We need the tube that carries hot R134a from the compressor to a tee in our laboratory water chiller. Positions are in mm from the cabinet's front left corner on the floor: x right, y back, z up.

- Compressor socket: faces right, mouth at (345, 415, 205), bore 8.04, 7 deep. The compressor stands on rubber mounts and moves, most of all when it starts and stops.
- Tee socket: faces down, mouth at (240, 510, 167), bore 8.04, 7 deep. The tee is held still by the frame.

Room: the side panel's inside is at x = 397 and the compressor's terminal cover reaches x = 360. A charging valve, 14 across, sticks out to x = 384 at y = 370, z = 215. A pressure switch, 20 across, stands on it at x = 358 and reaches up to z = 280. Other lines run front to back at x = 382, one 6.35 across at z = 91.5 and one 7.94 across at z = 316.5.

Design pressure is 25 bar, and I expect about 75 °C. 400 a year.

One end moves with the compressor and the other stands still. The two are only 147 mm apart, and a tube that short would pass the movement straight into its brazed joints. So I take a detour of about 0.69 m. Its three longest legs run 146 mm down, 190 mm back and 142 mm across, so movement in any direction bends at least one of them sideways.

Soft copper tube, 7.94 by 0.75, bends easily and brazes into both sockets. At 25 bar the wall carries 2.5 × 6.44 / (2 × 0.75) = 11 MPa, which is low for soft copper.

From the compressor the line first climbs to z = 255. At the socket's own height of 205 it would hit the charging valve; now it passes 29 mm above it, and 10 mm to the right of the pressure switch. The low run at z = 109 stays 10 mm above the thinner line.

All six bends have a 16 mm radius, two diameters, so one bending tool does them all. At least 18 mm of straight tube is left between bends for the clamp.

The model, in OpenSCAD:

```openscad
// Discharge line.

$fn = 96;
eps = 0.01;

SOCKET = 7;
TUBE_516 = [7.94, 0.75];  // outside diameter, wall
LINE_R = 16;
LANE_X = 382;
BAY_Y = 510;
LOOP_Y = 320;
LOOP_Z = [255, 109];
DISCHARGE = [345, 415, 205];
HOT_TEE = [240, BAY_Y, 180];
TEE_ARM = 13;
TEE_STOP = TEE_ARM - SOCKET;
DISCHARGE_LINE = [
    [DISCHARGE.x - SOCKET, DISCHARGE.y, DISCHARGE.z],
    [LANE_X, DISCHARGE.y, DISCHARGE.z],
    [LANE_X, DISCHARGE.y, LOOP_Z[0]],
    [LANE_X, LOOP_Y, LOOP_Z[0]],
    [LANE_X, LOOP_Y, LOOP_Z[1]],
    [LANE_X, BAY_Y, LOOP_Z[1]],
    [HOT_TEE.x, HOT_TEE.y, LOOP_Z[1]],
    [HOT_TEE.x, HOT_TEE.y, HOT_TEE.z - TEE_STOP]
];

function direction(a, b) = (b - a) / norm(b - a);

// Straight rod from a to b
module leg(a, b, r) {
    d = direction(a, b);
    translate(a)
        rotate([0, acos(d.z), atan2(d.y, d.x)])
            cylinder(r = r, h = norm(b - a));
}

// Quarter bend at corner p, between the square directions d_in and d_out
module bend(p, d_in, d_out, r, radius) {
    c = p + radius * (d_out - d_in);
    x = -d_out;
    y = d_in;
    z = cross(x, y);
    multmatrix([
        [x.x, y.x, z.x, c.x],
        [x.y, y.y, z.y, c.y],
        [x.z, y.z, z.z, c.z],
        [0, 0, 0, 1]
    ])
        rotate_extrude(angle = 90)
            translate([radius, 0])
                circle(r = r);
}

// Solid rod along the points; over lengthens its two open ends
module rod(points, r, radius, over = 0) {
    last = len(points) - 1;
    for (i = [0 : last - 1]) {
        d = direction(points[i], points[i + 1]);
        leg(points[i] + d * (i == 0 ? -over : radius - eps),
            points[i + 1] - d * (i == last - 1 ? -over : radius - eps), r);
    }
    for (i = [1 : last - 1])
        bend(points[i], direction(points[i - 1], points[i]),
             direction(points[i], points[i + 1]), r, radius);
}

module pipe(points, d, wall, radius = LINE_R) {
    difference() {
        rod(points, d / 2, radius);
        rod(points, d / 2 - wall, radius, over = 1);
    }
}

pipe(DISCHARGE_LINE, TUBE_516[0], TUBE_516[1]);
```
